Thirty cross ribs a year, three to a machine, keep the welded column of a positioner square, and the upper two also back up the two bars that carry its lift rails. Take the bars' rear faces as y = 0 and the column's middle as x = 0: the side walls' inner faces are at x = ±114, the back wall is at y = 117, and the bars cover x = 62 to 114 on each side. A nut bracket 104 mm wide travels past, reaching back to y = 31; behind it up to six lines of 4 to 6 mm run up the column, and each guide block loads its bar with up to 2.9 kN, forwards or backwards.

This rib has to touch three walls and, in the upper two places, both bars, yet let a moving bracket and the cables through. It is a flat shape, so I laser-cut it from 8 mm S235 and weld it in.

The outline is 228 x 117 mm and fills the space between the walls. A notch 124 mm wide and 41 mm deep in the front edge clears the bracket by 10 mm at the sides and behind. Its edges line up with the bars' inner edges, so the full width of each bar is backed. The notch's corners have 8 mm radii.

Behind the notch, a slot 178 x 44 mm takes the cables. It leaves 16 mm of plate in front and behind and 25 mm at each end, so the rib still ties one side wall to the other. All three ribs are the same, which keeps one cutting program.

The part in build123d (millimetres):

```python
"""Column rib."""

from build123d import *

COLUMN_W = 244
COLUMN_BACK = 215
SIDE_T = 8
BACK_T = 5
RIB_T = 8
INNER_W, INNER_BACK = COLUMN_W - 2 * SIDE_T, COLUMN_BACK - BACK_T
RAIL_SEAT_Y = 76
BAR_T, BAR_STEP, BAR_INNER = 20, 3, 62
BAR_BACK = RAIL_SEAT_Y - BAR_STEP + BAR_T
SCREW_Y = 80
NUT_BRACKET_BACK = 44

depth, relief = INNER_BACK - BAR_BACK, SCREW_Y + NUT_BRACKET_BACK + 10 - BAR_BACK
with BuildPart() as rib:
    with BuildSketch():
        Rectangle(INNER_W, depth, align=(Align.CENTER, Align.MIN))
        RectangleRounded(2 * BAR_INNER, 2 * relief, 8, mode=Mode.SUBTRACT)  # the nut bracket passes here
        with Locations((0, (depth + relief) / 2)):
            SlotOverall(INNER_W - 50, 44, mode=Mode.SUBTRACT)  # cable way
    extrude(amount=RIB_T)

result = rib.part
```
